This worm turns the output of a wrist exerciser. The wheel is bought: bronze, 40 teeth, module 0.8, 20 degrees, 8 mm wide, throated for a single-start right-hand worm of 11.2 mm pitch diameter at 21.6 mm centres. Backlash is 0.08 mm.

Measured along the axis from the middle of the mesh:
- ball bearings 6 x 13 x 5 at 9 to 14 mm on both sides, sliding in a 13 mm bore through which the worm is fitted;
- thrust bearings 4 x 10 x 4 from 14.5 mm on both sides, the front one against a blind floor at 18.5 mm;
- on the motor side, a threaded ring with a 5 mm bore out to 24 mm, then a coupling hub with a 4 mm bore at 25 to 30 mm, held by an M3 set screw.

The wheel carries 4 N m, at most 6, so the thrust is 250 to 375 N either way. It turns at 20 rpm in grease for the machine's life, and should hold the wheel when the motor is off. 150 a year.

Thread, journals and drive end are one piece, turned from 42CrMo4. The thread is induction-hardened and its flanks polished, because steel slides on bronze there under load. The journals are ground to 6 mm k5 for the pressed bearing rings.

The wheel fixes the thread: lead 2.51 mm, tip 12.8 mm and root 9.2 mm across. The tip just passes the 13 mm bore, so the worm goes in from one end with its bearings on. The thread is 14 mm long, over five turns, with chamfered ends. Its lead angle is 4 degrees, low enough to hold the wheel at a friction of about 0.07 or more.

An 8 mm neck gives each ball bearing a shoulder at 9 mm. At 14.5 mm the journal steps down to just under 4 mm, and that step passes the thrust to the thrust bearing. The front stub ends at 18.2 mm, short of the blind floor. The tail runs to 30 mm and has a 7 mm long flat for the set screw.

CAD program (CadQuery, mm):

```python
"""Worm. Single start, right hand; its lead angle of 4 degrees holds the wheel without a brake."""

import math
import cadquery as cq

EDGE = 0.4  # chamfer of both shaft ends
WORM_BEARING = (6, 13, 5)
K5 = 0.006
SLIP = 0.01
MODULE = 0.8
QUOTIENT = 14
PRESSURE = 20
WORM_PITCH_R = MODULE * QUOTIENT / 2
WORM_TIP_R, WORM_ROOT_R, LEAD = WORM_PITCH_R + MODULE, WORM_PITCH_R - 1.25 * MODULE, math.pi * MODULE
WORM_HALF, WORM_NECK_D, WORM_SHOULDER, THRUST_X, WORM_NOSE, WORM_TAIL = 7, 8, 9, 14.5, 18.2, -30
DRIVE_D = 4
DRIVE_FLAT = 1.5
DRIVE_FLAT_L = 7


def chamfered(points):
    """A closed profile whose corners (r, z, size) are chamfered."""
    out = []
    for before, (r, z, *size), after in zip([points[-1], *points], points, [*points[1:], points[0]]):
        corner = cq.Vector(r, z)
        ends = [corner + (cq.Vector(*other[:2]) - corner).normalized() * size[0] for other in (before, after)] if size else [corner]
        out += [(end.x, end.y) for end in ends]
    return out


def half_section(points):
    """The sketch that is revolved about z for a turned piece."""
    return cq.Workplane("XZ").polyline(chamfered(points)).close()


JOURNAL_R, STUB_R = (WORM_BEARING[0] + K5) / 2, DRIVE_D / 2 - SLIP
WORM_END = [(WORM_TIP_R, WORM_HALF, 1.5), (WORM_NECK_D / 2, WORM_HALF), (WORM_NECK_D / 2, WORM_SHOULDER), (JOURNAL_R, WORM_SHOULDER),
            (JOURNAL_R, THRUST_X, 0.3), (STUB_R, THRUST_X)]
WORM_PROFILE = [(0, WORM_TAIL), (STUB_R, WORM_TAIL, EDGE), *[(r, -z, *size) for r, z, *size in reversed(WORM_END)], *WORM_END, (STUB_R, WORM_NOSE, EDGE), (0, WORM_NOSE)]
WORM_GAP_ROOT = LEAD / 2 - 2 * (WORM_PITCH_R - WORM_ROOT_R) * math.tan(math.radians(PRESSURE))

over = WORM_TIP_R + 0.2
mouth = WORM_GAP_ROOT / 2 + (over - WORM_ROOT_R) * math.tan(math.radians(PRESSURE))
turn = cq.Workplane(obj=cq.Wire.makeHelix(LEAD, LEAD, WORM_PITCH_R))
groove = half_section(
    [(WORM_ROOT_R, -WORM_GAP_ROOT / 2), (over, -mouth), (over, mouth), (WORM_ROOT_R, WORM_GAP_ROOT / 2)]
).sweep(turn, isFrenet=True)

worm = half_section(WORM_PROFILE).revolve(360, (0, 0, 0), (0, 1, 0))
for k in range(-3, 4):
    worm = worm.cut(groove.translate((0, 0, (k - 0.25) * LEAD)))
worm = worm.cut(
    cq.Workplane("XY", origin=(DRIVE_FLAT, 0, WORM_TAIL))
    .box(DRIVE_D, DRIVE_D, DRIVE_FLAT_L, centered=(False, True, False))
)

result = worm
```
